This bar carries two cord sheaves high on the back of a lifting-aid harness. Datum: midway between the sheave axes, y up.

- Sheaves: 42 mm across, axes at (±25, 0), each on a post with an M3 countersunk screw from behind; 360 N down each.
- Cord guards: two 3 mm spring pins a sheave, 23 mm from its axis and 25° above level.
- Housing stop: a 20 × 20 mm block centred at (0, -31), M3 countersunk screws from behind at y = -25.5 and -36.5; 360 N up in all.
- Hanging straps: 25 × 1.5 mm, at (±77, -7), leaning outward 4° as they rise; 180 N each.
- Back plate: M3 inserts at (±55, ±8), for location only.
- A rising block on each side, 47 mm out, must stop at y = -16.

The panel behind is 206 mm wide here. Expect sweat and knocks. Build quantity: 1,000 a year.

All the interfaces lie in one plane, so a flat plate does the job: 3 mm 6061-T6, laser-cut, edge-rounded, drilled in a jig, deburred and clear-anodised against sweat.

The middle is 32 mm deep, which puts its lower edge at -16 for the blocks. The largest in-plane moment is at a sheave post: 180 × (77 − 25) = 9,360 N mm. On 3 × 32²/6 = 512 mm³ that is 18 MPa. The sheaves stand off the plate and add some bending, which the proof load must cover.

A 20 mm wide tongue carries the stop. The housings push 4 mm in front of the plate, 5.5 mm from its mid-plane, and so bend the tongue: 360 × 5.5 = 1,980 N mm on 20 × 3²/6 = 30 mm³ is 66 MPa. Each ear is turned 4° so that its strap pulls square to the slot. The slot is 29 × 5 mm with its round ends almost wholly outside the webbing. The ear's outer end is free, so the 8 mm of metal above the slot is taken as a cantilever from the slot's inner end. Its rounded edges leave it 31 of 3 × 8²/6 = 32 mm³. With the whole pull on it alone it sees 180 × 14.5/31 = 84 MPa, under a third of the alloy's yield of about 275 MPa. Over all, the bar is about 196 mm wide. Countersinks on the rear face leave it flat against the back plate.

Deburring alone would leave the edges that the straps turn round sharp enough to chafe a loaded strap through. The whole outline and both slots are therefore rounded to at least 0.5 mm radius on both faces, before the holes are drilled. At 0.5 mm the lower edge keeps 2 mm of flat for the blocks to stop against.

The model, in build123d:

```python
"""Guide bar. Carries the two sheaves and, on its tongue, the housings' stop. It hangs from the shoulders by its two ears; four screws keep it on the panel."""

import math
from dataclasses import dataclass
from build123d import *

MEDIUM = 25
BAR = 3  # the bars that webbing turns round
FITTING = BAR
SLOT = 5
SCREW_HOLE = 3.4
SCREW_HEAD = 6.72
STOP = (20, 20, 8)
STOP_BORE_Y = 6
STOP_SCREW_X = 5.5
CORD = 2
BAND_X = 44
GUIDE = (124, 32)
GUIDE_SCREW_PITCH = (110, 16)
STOP_DROP = 31
EAR_AT, EAR_TURN, EAR_BAR = (77, -7), 4, 8  # the slots of the guide bar's ears, which take the load straps
STRAP_EDGE_R = 0.5  # the least radius that a loaded strap may turn round
SHEAVE_RIM = 3
GUARD_D = 3
GUARD_GAP = 0.5
GUARD_TURN = 25
CORD_R, GUIDE_X = (BAND_X - STOP_BORE_Y) / 2, (BAND_X + STOP_BORE_Y) / 2
SHEAVE_ROOT = 2 * CORD_R - CORD
SHEAVE_D = SHEAVE_ROOT + 2 * SHEAVE_RIM
GUARD_R = (SHEAVE_D + GUARD_D) / 2 + GUARD_GAP
GUIDE_POSTS = [(hand * GUIDE_X, 0) for hand in (-1, 1)]
GUIDE_STOP_SCREWS = [(0, end * STOP_SCREW_X - STOP_DROP) for end in (-1, 1)]
GUIDE_SCREWS = [(hand * GUIDE_SCREW_PITCH[0] / 2, end * GUIDE_SCREW_PITCH[1] / 2) for hand in (-1, 1) for end in (-1, 1)]
GUIDE_GUARDS = [(hand * GUIDE_X + end * GUARD_R * math.cos(math.radians(GUARD_TURN)), GUARD_R * math.sin(math.radians(GUARD_TURN)))
                for hand in (-1, 1) for end in (-1, 1)]


@dataclass
class Fold:
    """A rolled bend in flat goods. A positive angle turns away from the show face."""
    place: Location     # where the flat before it lies
    start: Vector       # a point of the line where it begins
    way: Vector         # square to that line
    angle: float
    radius: float

    @property
    def length(self):
        return math.radians(abs(self.angle)) * self.radius

    @property
    def axis(self):
        return Axis(self.start - Vector(0, 0, math.copysign(self.radius, self.angle)), Vector(0, 0, 1).cross(self.way))

    def after(self, run):
        """Where the flat lies that leaves the bend after this run."""
        turn = Location((0, 0, 0), self.axis.direction, self.angle * run / self.length)
        return self.place * Pos(self.axis.position) * turn * Pos(-self.axis.position - self.way * run)


class Drape:
    """The form that flat goods take when worn. The pattern's x and y lie in the plane, and z is the height over the show face.
    Steps lead ahead (+x) and behind: a straight run, a bend (angle, radius), or a bend onto a plane (plane, radius)."""

    def __init__(self, plane, ahead=(), behind=()):
        self.place, self.sides, self.ends = plane.location, [], []
        for sense, steps in ((1, ahead), (-1, behind)):
            place, x, folds = self.place, 0, []
            for step in steps:
                if not isinstance(step, tuple):
                    x += sense * step
                    continue
                (angle, radius), way, start = step, Vector(sense, 0), Vector(x, 0)
                if isinstance(angle, Plane):
                    goal = Plane(place.inverse() * angle.location)
                    sign, lean = math.copysign(1, -goal.origin.Z), Vector(goal.z_dir.X, goal.z_dir.Y)
                    angle, way = sign * goal.z_dir.get_angle(Vector(0, 0, 1)), lean.normalized() * sign
                    start = way * (goal.origin.dot(goal.z_dir) / lean.dot(way) - radius * math.tan(math.radians(abs(angle) / 2)))
                folds.append(fold := Fold(place, start, way, angle, radius))
                place, x = fold.after(fold.length), (start.dot(way) + fold.length) / way.X
            self.sides.append(folds)
            self.ends.append(x)

    def at(self, x, y, z=0):
        """The place of a point of the pattern."""
        place = self.place
        for folds in self.sides:
            for fold in folds:
                run = (Vector(x, y) - fold.start).dot(fold.way)
                if run <= 0:
                    break
                place = fold.after(min(run, fold.length))
        return place * Pos(x, y, z)

    def laid(self, pattern, low, high):
        """The pattern as a solid between two heights."""
        faces, middle = [], list(pattern.faces())
        for folds in self.sides:
            middle, rest = parted(middle, folds[0].start, folds[0].way) if folds else (middle, [])
            for fold, following in zip(folds, [*folds[1:], None]):
                count = math.ceil(abs(fold.angle) / 100)
                for k in range(count):
                    bent, rest = parted(rest, fold.start + fold.way * fold.length * (k + 1) / count, fold.way)
                    faces += [rolled(face, fold, fold.length * (k + 0.5) / count, low) for face in bent]
                flat, rest = parted(rest, following.start, following.way) if following else (rest, [])
                faces += [fold.after(fold.length) * Pos(0, 0, low) * face for face in flat]
        faces += [self.place * Pos(0, 0, low) * face for face in middle]
        return Solid.thicken(Shell(faces), high - low)


def parted(faces, start, way):
    """What lies before a line of the pattern, and what lies beyond it."""
    bits = [bit for face in faces for bit in face.split(Plane(start, z_dir=way), Keep.ALL)]
    return [[bit for bit in bits if ((bit.center() - start).dot(way) > 0) == beyond] for beyond in (False, True)]


def rolled(face, fold, run, height):
    """A part of the pattern that lies within a bend, about this run, on the bend's cylinder."""
    sign, across = math.copysign(1, fold.angle), fold.axis.direction
    radius, middle = fold.radius + sign * height, fold.start + fold.way * run

    def seen(p):
        return Vector(radius * math.sin((p - middle).dot(fold.way) / fold.radius), (p - middle).dot(across))

    def curve(edge):
        points = [seen(edge @ (k / 12)) for k in range(13)]
        straight = min(max(abs((p - points[0]).X) for p in points), max(abs((p - points[0]).Y) for p in points)) < 1e-6
        return Edge.make_line(points[0], points[-1]) if straight else Edge.make_spline(points, parameters=list(range(13)))

    outline = Face(Wire([curve(edge) for edge in face.edges()]))
    box = outline.bounding_box()
    centre, side = Vector(0, box.min.Y - 5, height - sign * radius), Vector(radius * math.sin(1), 0, sign * radius * math.cos(1))
    arc = Edge.make_three_point_arc(centre + Vector(-side.X, 0, side.Z), centre + Vector(0, 0, sign * radius), centre + side)
    prism = Solid.extrude(Pos(0, 0, height - radius - 1) * outline, (0, 0, 2 * radius + 2))
    patch = (Face.extrude(arc, (0, box.size.Y + 10, 0)) & prism).face()
    return fold.after(run) * Plane(middle, fold.way, (0, 0, 1)).location * (patch if patch.normal_at().Z > 0 else -patch)


@dataclass
class Blank:
    """What the cutting room needs to know of a piece."""
    drape: Drape
    pattern: Sketch
    low: float
    high: float
    mirrored: bool = False


def other_side(point):
    return (-point[0], *point[1:])


def symmetric(half):
    """A pattern from the corners of its +x half."""
    with BuildSketch(mode=Mode.PRIVATE) as pattern:
        Polygon(*half, *map(other_side, half[::-1]), align=None)
    return pattern.sketch


def screws_from_below(*places):
    """Countersunk, so that the plate lies flat on what is under it."""
    with Locations(*[place * Rot(X=180) for place in places]):
        CounterSinkHole(SCREW_HOLE / 2, SCREW_HEAD / 2, FITTING + 1, counter_sink_angle=90)


def web_slot(width, y):
    with Locations((0, y)):
        SlotOverall(width + SLOT - 1, SLOT, mode=Mode.SUBTRACT)


ears = [Pos(hand * EAR_AT[0], EAR_AT[1]) * Rot(Z=-hand * EAR_TURN) for hand in (-1, 1)]
(side, edge), tongue, tip, bar = (size / 2 for size in GUIDE), STOP[1] / 2, MEDIUM / 2 + EAR_BAR, SLOT / 2 + EAR_BAR
ear = [tuple((ears[1] * Pos(point)).position)[:2] for point in ((tip, -bar), (tip, bar), (-MEDIUM / 2 - 3, bar))]
with BuildSketch() as pattern:
    add(symmetric([(tongue, -STOP_DROP - STOP[0] / 2 - 2), (tongue, -edge), (side, -edge), *ear, (side, edge)]))
    fillet(pattern.vertices(), 3)
    with Locations(*ears):
        web_slot(MEDIUM, 0)
    with Locations(*GUIDE_SCREWS):
        Circle(SCREW_HOLE / 2, mode=Mode.SUBTRACT)
with BuildPart() as piece:
    extrude(pattern.sketch, FITTING)
    # The outline and both slots are rounded on both faces; the screw holes, of one edge each, stay square
    rims = [wire for face in piece.faces().filter_by(Plane.XY) for wire in face.wires() if len(wire.edges()) > 1]
    fillet([edge for wire in rims for edge in wire.edges()], STRAP_EDGE_R)
    screws_from_below(*[Pos(point) for point in GUIDE_POSTS + GUIDE_STOP_SCREWS])
    with Locations(*GUIDE_GUARDS):
        Hole(GUARD_D / 2)
piece.part.blank = Blank(Drape(Plane.XY), pattern.sketch, 0, FITTING)

result = piece.part
```
